- Ties together the tips of eight hollow cooling fins on the end of an oil tank, so that a knock can't bend one fin alone.
- The fins stand upright at a pitch of 53 mm. Each is 9.2 wide, of 1.6 mm steel sheet, with its tip 201.6 from the tank's end face.
- They run from 205 to 905 mm above the ground, and are welded shut at top and bottom.
- Between those ends the fins' sides must stay free to breathe, as the oil's pressure runs from -36 to +21 kPa.
- Load: knocks in handling only. The oil presses equally on both sides of a fin.
- Room: 8.4 mm beyond the tips, which keeps the whole transformer within its length of 1400 mm.
- It stands outdoors for the tank's whole life, and nobody services it.
- Two per tank end, 1,200 a year.

The rod has to hold eight tips at their pitch without stiffening the fins where they breathe. It therefore lies across the tips with its axis only 3 mm inside the fins' welded ends, one rod at the top and one at the bottom. The fins hardly move there.

Plain round bar of S235 is enough, sawn to length and welded to each tip. It needs no notches, because the fins' own folding sets the pitch. The diameter is 8 mm.

The outer fins are 7 x 53 = 371 mm apart between centres. The rod runs 9 mm past each centre, which makes it 389 long. Half a fin is 4.6 wide, so 4.4 mm of rod stands clear of the last fin and leaves room for a weld on its outer side too.

It is painted together with the tank.

The part in OpenSCAD (millimetres):

```openscad
// End fin rod, drawn upright with the origin at its middle; on the tank it lies level.

$fn = 96;

FIN_PITCH = 53;
END_FINS = 8;
FIN_ROD_D = 8;
FIN_ROD_OVER = 9;

half = (END_FINS - 1) * FIN_PITCH / 2 + FIN_ROD_OVER;

cylinder(d = FIN_ROD_D, h = 2 * half, center = true);
```
